A vertical slide on a dispensing head has its belt and rails open to the front. This part closes that front against fingers and drips.

- It rests on the front edges of two end caps, each 7 mm thick, 286 mm apart over their outer faces. Each has M3 threads at mid-thickness, 15 mm either side of the centre line.
- The slide's two arms travel up and down past its long edges, with their inner faces 41 mm from the centre line.
- A moving tool plate follows in front. The nearest screw heads on it pass 5.5 mm ahead of the caps, on the centre line.
- Two plastic strips, 6 mm wide and 8 mm high, are glued behind it, 34 mm either side of centre. They clear the moving carriage by 1 mm.
- A 20 N push in the middle must not make them touch.
- It is in full view and gets wiped. 300 a year.

The push sets the thickness. An 80 x 3 mm strip has I = 180 mm⁴. Between screws 279 mm apart, 20 N bends it 20 x 279³ / (48 x 69,000 x 180) = 0.7 mm, inside the 1 mm that the strips have. At 2 mm it would bend 2.5 mm and rub.

There is some room to go thicker, but no need: the tool plate's screw heads pass 2.5 mm in front of the bar. The cover's own M3 button heads stand 1.65 mm proud, but 15 mm to either side of that path.

Flat bar in 6063-T6 has the right shape already. It is 80 mm wide, 1 mm clear of each arm, and milled to 286 mm so that it ends flush with the caps. The long front edges are rounded to 2 mm, and the ends have a 0.3 mm chamfer, since hands and cloths meet both.

Four plain 3.6 mm holes are all it needs. With no threads to mask, it is anodised all over.

CAD program (CadQuery, mm):

```python
"""Z cover. x runs up the slide and z forward, from the middle of the back face."""

import cadquery as cq

EDGE_BREAK = 0.3  # chamfer on the cut edges that a hand meets
Z_SLIDE_LENGTH = 272
Z_BODY_W = 80
Z_CAP_T = 7
Z_COVER_T = 3
Z_COVER_EDGE = 2
Z_COVER_SCREWS = 30
Z_COVER_L = Z_SLIDE_LENGTH + 2 * Z_CAP_T
Z_COVER_HOLES = 3.6

cover = (
    cq.Workplane("XY")
    .box(Z_COVER_L, Z_BODY_W, Z_COVER_T, centered=(True, True, False))
    .edges("|X and >Z")
    .fillet(Z_COVER_EDGE)
    .faces("|X")
    .edges("not <Z")
    .chamfer(EDGE_BREAK)
    .faces(">Z")
    .workplane(origin=(0, 0, 0))
    .rarray(Z_COVER_L - Z_CAP_T, Z_COVER_SCREWS, 2, 2)
    .hole(Z_COVER_HOLES)
)

result = cover
```
